This plate runs round a robot's body (850 × 500 mm, corner radius 25) and shows its state by light on every side.

From the body's middle, x rearward and y to the right:
- It rests on corner pieces with M4 threads at (±402, ±227), and on the chassis walls, which are level with them: y ±200 to ±203, x −290 to −185 and −91 to 187.
- Scanners, 80 mm across, pass through at (−350, −191) and (350, 191). They look out 30 mm (front) and 23 mm (rear) above the plate's underside.
- Wheels of 150 mm turn at x = −138, with tyres from y = ±214.5 to ±245.5. Their axle is 50 mm below the plate's underside.
- Castors swivel below the plate at (258, ±155).
- LED strips, 8 × 2.5 mm, lie 9.5 mm inside the body's faces: x −376 to −216 and −60 to 376 on both sides, y ±200 at both ends. Their leads come from below.
- A wall, 659.9 × 371.9 mm outside with 70 mm corners, is cemented into the central opening.
- It carries only itself, the wall and the strips. Indoors, 40 a year.

The plate is its own lamp, so the material must spread light. I take 10 mm white acrylic, routed upside down so that outline, openings and LED grooves come from one setting.

The grooves are 9 mm wide and 3 mm deep in the underside. The strips lie hidden in them, with 4 mm of acrylic between groove and outer edge, so the edge glows. The outline stays 1 mm inside the body.

The central opening is 660 × 372 mm, which lets the wall slip in with room for cement. The scanners get 84 mm holes, 2 mm clear all round. At this height the tyre is 112 mm long, so wells of 124 mm leave 6 mm at each end. There is also a window on each side near the rear, above the castor's outer side, 112 mm long on the left and 96 mm on the right, where it stops 10 mm short of the scanner's hole.

The corner holes are 6.5 mm, countersunk. A metal bush on the screw takes the clamping, and the acrylic can grow in warmth.

The part in FreeCAD (millimetres):

```python
"""Light plate."""

import FreeCAD as App
import Part
from FreeCAD import Vector

LEFT, RIGHT = -1, 1
SIDES = (LEFT, RIGHT)
LENGTH = 850
WIDTH = 500
CORNER_R = 25
PLATE_INSET = 1  # the plate's edge lies inside the body's faces
CORNER_SCREW = 23
ACRYLIC_HOLE = 6.5
ACRYLIC_SINK = 9.6
LIGHT_T = 10
SCANNER_AT, SCANNER_HOLE = (350, 191), 84  # front left and rear right
HATCH_X, HATCH_Y, SHORT_HATCH = (202, 314), (192, 227), 96  # windows above the castors
BAND_L = 660
BAND_W = 372
BAND_R = 70
GROOVE_INSET = 9.5
GROOVE_W = 9
GROOVE_DEEP = 3
SHORT_STRIP, LONG_STRIP, END_STRIP = (-376, -216), (-60, 376), (-200, 200)
AXLE_X = -138
WELL_HALF = 62
WELL_Y = 210
UP = Vector(0, 0, 1)


def window(xs, ys, radius):
    """A flat rectangle with round corners."""
    left, right = xs[0] + radius, xs[1] - radius
    low, high = ys[0] + radius, ys[1] - radius
    centres = [(right, high), (left, high), (left, low), (right, low)]
    arcs = [Part.makeCircle(radius, Vector(x, y, 0), UP, 90 * k, 90 * k + 90) for k, (x, y) in enumerate(centres)]
    edges = []
    for arc, following in zip(arcs, arcs[1:] + arcs[:1]):
        edges += [arc, Part.makeLine(arc.Vertexes[-1].Point, following.Vertexes[0].Point)]
    return Part.Face(Part.Wire(edges))


def plan(inset):
    """The body's outline from above."""
    return window((inset - LENGTH / 2, LENGTH / 2 - inset), (inset - WIDTH / 2, WIDTH / 2 - inset), CORNER_R - inset)


def holes(points, d):
    """Cylinders for round holes through the plate."""
    return [Part.makeCylinder(d / 2, LIGHT_T, Vector(x, y, 0)) for x, y in points]


def sink(points, across):
    """90 degree countersinks and lead-ins."""
    return [Part.makeCone(0, across / 2, across / 2, Vector(x, y, LIGHT_T - across / 2)) for x, y in points]


def slot(start, end, width):
    """A flat slot between the centres of its round ends."""
    start, end = Vector(*start), Vector(*end)
    along = (end - start).normalize() * (width / 2)
    side = Vector(-along.y, along.x, 0)
    return Part.Face(Part.Wire([
        Part.makeLine(start - side, end - side),
        Part.Arc(end - side, end + along, end + side).toShape(),
        Part.makeLine(end + side, start + side),
        Part.Arc(start + side, start - along, start - side).toShape(),
    ]))


CORNER_SCREWS = [(a * (LENGTH / 2 - CORNER_SCREW), b * (WIDTH / 2 - CORNER_SCREW)) for a, b in ((-1, -1), (1, -1), (1, 1), (-1, 1))]
SCANNERS = [(-SCANNER_AT[0], -SCANNER_AT[1]), SCANNER_AT]

openings = [window((-BAND_L / 2, BAND_L / 2), (-BAND_W / 2, BAND_W / 2), BAND_R)]
for ys in ((WELL_Y - WIDTH, -WELL_Y), (WELL_Y, WIDTH - WELL_Y)):
    openings.append(window((AXLE_X - WELL_HALF, AXLE_X + WELL_HALF), ys, 3.5))
openings.append(window(HATCH_X, (-HATCH_Y[1], -HATCH_Y[0]), 3.5))
openings.append(window((HATCH_X[0], HATCH_X[0] + SHORT_HATCH), HATCH_Y, 3.5))

plate = plan(PLATE_INSET).extrude(UP * LIGHT_T)
plate = plate.cut([opening.extrude(UP * LIGHT_T) for opening in openings])
plate = plate.cut(holes(SCANNERS, SCANNER_HOLE) + holes(CORNER_SCREWS, ACRYLIC_HOLE))
plate = plate.cut(sink(CORNER_SCREWS, ACRYLIC_SINK))

# channels for the LED strips
channels = []
for side in SIDES:
    y = side * (WIDTH / 2 - GROOVE_INSET)
    for strip in (SHORT_STRIP, LONG_STRIP):
        channels.append(slot((strip[0], y, 0), (strip[1], y, 0), GROOVE_W))
    x = side * (LENGTH / 2 - GROOVE_INSET)
    channels.append(slot((x, END_STRIP[0], 0), (x, END_STRIP[1], 0), GROOVE_W))
plate = plate.cut([channel.extrude(UP * GROOVE_DEEP) for channel in channels])

result = plate
Part.show(result)
```
